- Wires cross a robot's wrist joint through a gearbox shaft that spins at up to 5,700 rpm. This part keeps them off it.
- Fixed to: a 5 mm aluminium wall with a 17 mm hole on the joint's axis, chamfered 0.5 mm on the gearbox side. Datum: the wall's gearbox side.
- Spinning shaft and pulley: bore 19 mm, from 1 to 63 mm beyond the datum; the pulley's screw heads, round the bore, reach 66 mm. No contact allowed.
- Next obstacle on the axis: a cover, 87 mm away.
- Fitted from the other side of the wall, through a 48 mm opening; no room for screws or tools.
- Wires: bundle up to 12 mm thick, twisting 120° each way.
- 300 a year.

With no room for screws, the tube has to hold itself, so I make it snap into the wall. Acetal is springy enough for that and slides well on wires. At 300 a year it is turned from bar.

It is pushed through the hole until a 21 mm head meets the wall. Behind the wall a barb of 17.7 mm springs out and locks it: it catches on the hole's 45° chamfer, which is far steeper than the barb's own slope of 10°. The barb's back rests on that chamfer, still sprung in by 0.1 mm a side, and so draws the head against the wall: the tube can't rattle. The 17.09 mm seat between them springs in too, and lies just clear of the hole.

A closed barb wouldn't go in by hand. The ring would have to shrink 0.7 mm, or 4%, to pass the hole. At about 50 MPa, in a wall of some 1.7 mm over 5.6 mm of length, that is a hoop force of 480 N, and 2π times as much, 3 kN, against the hole. With the 10° slope and a friction of 0.2, the push would be about 1.2 kN, and there is no room for a tool at the joint.

So eight slots, 1 mm wide, are milled from the head to 8 mm beyond the datum. They leave the barb on eight fingers, which bend instead of shrinking. Each has a second moment of area of 1.6 mm⁴ and bends 0.35 mm, 7.25 mm from its root. At 2,800 MPa that takes 12 N, or 97 N for all eight, and a push of about 40 N: the tube goes in by hand, through the opening. The strain is 2%.

To come out, the fingers must bend in again, now pressed at the barb's back, 8.25 mm from their roots. That is 66 N in all, and on the 45° chamfer, with friction, a pull of about 100 N.

The slots also make the tube easier to lean. The sprung barb holds it still up to a side push of about 4 N at the free end. Even if the acetal relaxes and that spring fades, it takes about 8 N there to lean the tube against the shaft. A slack bundle should push less, but I would measure it on the first robot. The barb's place depends on the chamfer, so I ask the wall's designer to hold it to 0.5 ± 0.1 mm.

A wire thin enough to enter a slot would still have to bow out 2.7 mm, within 8 mm of length, to touch the shaft.

The free length is 16.6 mm across, which leaves 1.2 mm all round inside the spinning 19 mm bore; the barb's slope, which just reaches into it, leaves 0.7 mm. The bore is 13.5 mm: room for the 12 mm bundle to twist, with a wall of 1.55 mm, and of 2.1 mm at the barb.

The tube ends 70 mm beyond the datum, 7 mm past the pulley and 4 mm past its screw heads, so wires leaving it are already clear of anything that spins. Edges are chamfered 0.4 mm, and those of the slots deburred, so that they don't chafe the wires.

The part in CadQuery (millimetres):

```python
"""Bend cable tube. z runs along the joint's axis: the datum, the wall's gearbox side, is at z = -36, and the free end at z = -106."""

import cadquery as cq

BEND_TUBE_D = 17
BEND_OUTPUT = -36
SLOTS, SLOT_WIDTH, SLOT_ROOT = 8, 1, BEND_OUTPUT - 8  # they part head, seat and barb into fingers, which bend in as the barb passes the hole

# The barb's back rests on the hole's chamfer, sprung in by 0.1 a side.
free, barb, back = BEND_TUBE_D - 0.4, BEND_TUBE_D + 0.7, BEND_OUTPUT + 0.25
seat = BEND_TUBE_D + 0.09
head, bore = 21, 13.5
edge = 0.4

outer = [
    (free / 2 - edge, -106),
    (free / 2, -106 + edge),
    (free / 2, back - 4),
    (barb / 2, back - 1),
    (barb / 2, back),
    (seat / 2, back),
    (seat / 2, -31),
    (head / 2 - edge, -31),
    (head / 2, -31 + edge),
    (head / 2, -29 - edge),
    (head / 2 - edge, -29),
]
inner = [
    (bore / 2 + edge, -106),
    (bore / 2, -106 + edge),
    (bore / 2, -29 - edge),
    (bore / 2 + edge, -29),
]

tube = cq.Workplane("XZ").polyline(outer + inner[::-1]).close().revolve(360, (0, 0, 0), (0, 1, 0))

slots = (
    cq.Workplane("XY")
    .workplane(offset=SLOT_ROOT)
    .polarArray(8.5, 180 / SLOTS, 360, SLOTS)
    .rect(7, SLOT_WIDTH)
    .extrude(20)
)

result = tube.cut(slots)
```
